A reel's hollow drive shaft, with a 3.05 mm bore, turns on a fixed post that stands on a 1 mm brass plate. From the plate's outer face the shaft reaches from 0.5 to 35.9 mm and must stay off the plate; it must not pull off, yet has to come off for service, and the inside of a nut over its end leaves room up to 38 mm, 7.5 mm wide. Below, the post passes a 3 mm hole in the plate and a 3.2 mm hole in a 0.6 mm ring, which it also has to hold, and a spinning spool leaves 1.8 mm under that ring. Gear forces press on the post near its foot with about 280 N; it runs greased but may get wet, and 40,000 are needed a year.

The post is stainless 304, headed to shape, turned and then ground where the shaft runs. The grade can be upset cold, which both the collar and the riveted end need.

The journal is 2.96 mm thick, for 0.09 mm of play in the bore. With 280 N close to the foot its shear is 280 / 6.9 mm² = 41 MPa.

A 6 mm collar, 0.5 mm high, carries the shaft at the required height and is the shoulder against which the plate is clamped. Below it a 3 mm tail fills the plate's hole and goes through the ring, and is riveted to a head 4.5 mm across and only 0.6 mm high, well clear of the spool.

At the top a 2.3 mm groove takes a standard retaining clip, 0.1 mm beyond the shaft's end. Another 0.8 mm of post backs the clip, and the whole ends at 37.5 mm, inside the nut.

CAD program (CadQuery, mm):

```python
"""Drive post."""

import cadquery as cq

RIVET_H = 0.6  # height of a riveted head
HALF = 17.5  # from the spool's middle, where the X places and SHAFT_END are counted from, to the reel's side ring, RING_T thick, under the plate
RING_T = 1.2
RING_X = HALF + RING_T
PLATE_T = 1
PLATE_X = RING_X + PLATE_T
RUN = 0.04  # taken off the post for running play; the shaft's bore adds 0.05
DRUM_T = 0.6
POST_D, POST_COLLAR, POST_HEAD = 3, (6, 0.5), 4.5
SHAFT_X = PLATE_X + POST_COLLAR[1]
SHAFT_END = 55.6
CLIP_GROOVE, CLIP_T = 2.3, 0.6  # DIN 6799


def stepped(steps, z=0):
    """Revolves (diameter, length) steps upward from z."""
    points = [(0, z)]
    for d, length in steps:
        points += [(d / 2, z), (d / 2, z + length)]
        z += length
    points.append((0, z))
    return cq.Workplane("XZ").polyline(points).close().revolve(360, (0, 0, 0), (0, 1, 0))


grip = PLATE_T + DRUM_T
post = stepped(
    [
        (POST_HEAD, RIVET_H),
        (POST_D, grip),
        POST_COLLAR,
        (POST_D - RUN, SHAFT_END - SHAFT_X + 0.1),
        (CLIP_GROOVE, CLIP_T + 0.05),
        (POST_D - RUN, 0.8),
    ],
    -grip - RIVET_H,
)

result = post
```
